A wide-mouth sample bottle needs an inner stopper that keeps it tight even when its screw cap has slackened. It enters an HDPE neck with a 21 mm bore, chamfered 0.5 mm at the top, and rests on a flat rim between 22 and 23.4 mm in diameter. The cap's flat ceiling stops 0.8 mm above the rim and presses the stopper down with up to 390 N; on its way the cap's thread passes with 24 mm across its crests. The ends of gloved fingers, about 8 mm thick there, pull the stopper out without tools. Its underside touches the sample, with no liner or rubber allowed, and it sees -50 °C closed, then ethanol and bleach in cleaning. The yearly need is 500,000.

With no rubber allowed, the stopper must be its own spring. It is a thin HDPE cup, injection moulded, with a band 21.2 mm in diameter that is squeezed by the 21 mm bore. The band is held to ± 0.07 mm, so even the smallest is 0.13 mm oversize. Below it the wall tapers to a 20 mm nose that finds the bore, and only about the last 2.3 mm of the push are tight.

The 0.8 mm flange fills the gap between rim and ceiling. At 23.6 mm it covers the rim and still passes the cap's thread. That leaves no edge to grip, so a tab 1 mm thick stands across the cup, 8.2 mm high, with 8.7 mm to the wall on each side just above the floor. Its foot leaves the wall more than 3.5 mm below the band, which keeps the band round. The outside has no undercut, so the mould can part at the flange's top, clear of the band.

The model, in CadQuery:

```python
"""Plug. Moulded HDPE: the band seals in the bore and the flange on the rim."""

import cadquery as cq

BORE_D = 21  # reamed right through the neck; it leaves 1.3 of wall under the thread's root
PLUG_WALL, FLANGE_D = 0.8, 23.6  # the flange passes the cap's thread, 24 across its crests
SQUEEZE, BAND_DEPTH = 0.2, 1.6  # sealing band under the flange, oversize on the diameter
PLUG_DEPTH, NOSE_D, PLUG_ROOT = 8.5, 20, 0.3
TAB_W, TAB_H, TAB_T, TAB_R = 11, 8.2, 1, 2  # pull tab in the cup, 0.3 under the cap's ceiling
TAB_FOOT, TAB_DRAFT = 2, 0.5  # its foot joins the wall well below the sealing band
PLUG_FLOOR = PLUG_WALL - PLUG_DEPTH


def plug_room():
    """The hollow of the plug's cup, drafted: room for a fingertip on each side of the pull tab."""
    mouth = BORE_D / 2 - PLUG_WALL
    outline = (
        cq.Sketch()
        .polygon([(-mouth, 0), (mouth, 0), (mouth, TAB_FOOT), (TAB_W / 2, TAB_H), (-TAB_W / 2, TAB_H),
                  (-mouth, TAB_FOOT), (-mouth, 0)])
        .vertices(">Y")
        .fillet(TAB_R)
    )
    tab = (
        cq.Workplane("XY", origin=(0, 0, PLUG_FLOOR))
        .rect(BORE_D, TAB_T)
        .extrude(TAB_H, taper=TAB_DRAFT)
        .intersect(
            cq.Workplane("XZ", origin=(0, 0, PLUG_FLOOR)).placeSketch(outline).extrude(TAB_T, both=True)
        )
    )
    section = (
        cq.Sketch()
        .polygon([(0, PLUG_FLOOR), (NOSE_D / 2 - PLUG_WALL, PLUG_FLOOR), (mouth, -BAND_DEPTH),
                  (mouth + 0.05, PLUG_WALL), (0, PLUG_WALL), (0, PLUG_FLOOR)])
        .vertices(cq.NearestToPointSelector((NOSE_D / 2 - PLUG_WALL, PLUG_FLOOR, 0)))
        .fillet(PLUG_WALL / 2)
    )
    return cq.Workplane("XZ").placeSketch(section).revolve(360, (0, 0, 0), (0, 1, 0)).cut(tab)


band = (BORE_D + SQUEEZE) / 2
section = (
    cq.Sketch()
    .polygon([(0, -PLUG_DEPTH), (NOSE_D / 2, -PLUG_DEPTH), (band, -BAND_DEPTH), (band, -PLUG_ROOT),
              (band + PLUG_ROOT, 0), (FLANGE_D / 2, 0), (FLANGE_D / 2, PLUG_WALL), (0, PLUG_WALL),
              (0, -PLUG_DEPTH)])
    .vertices(cq.NearestToPointSelector((NOSE_D / 2, -PLUG_DEPTH, 0)))
    .fillet(1.5 * PLUG_WALL)
)
plug = cq.Workplane("XZ").placeSketch(section).revolve(360, (0, 0, 0), (0, 1, 0)).cut(plug_room())

result = plug
```
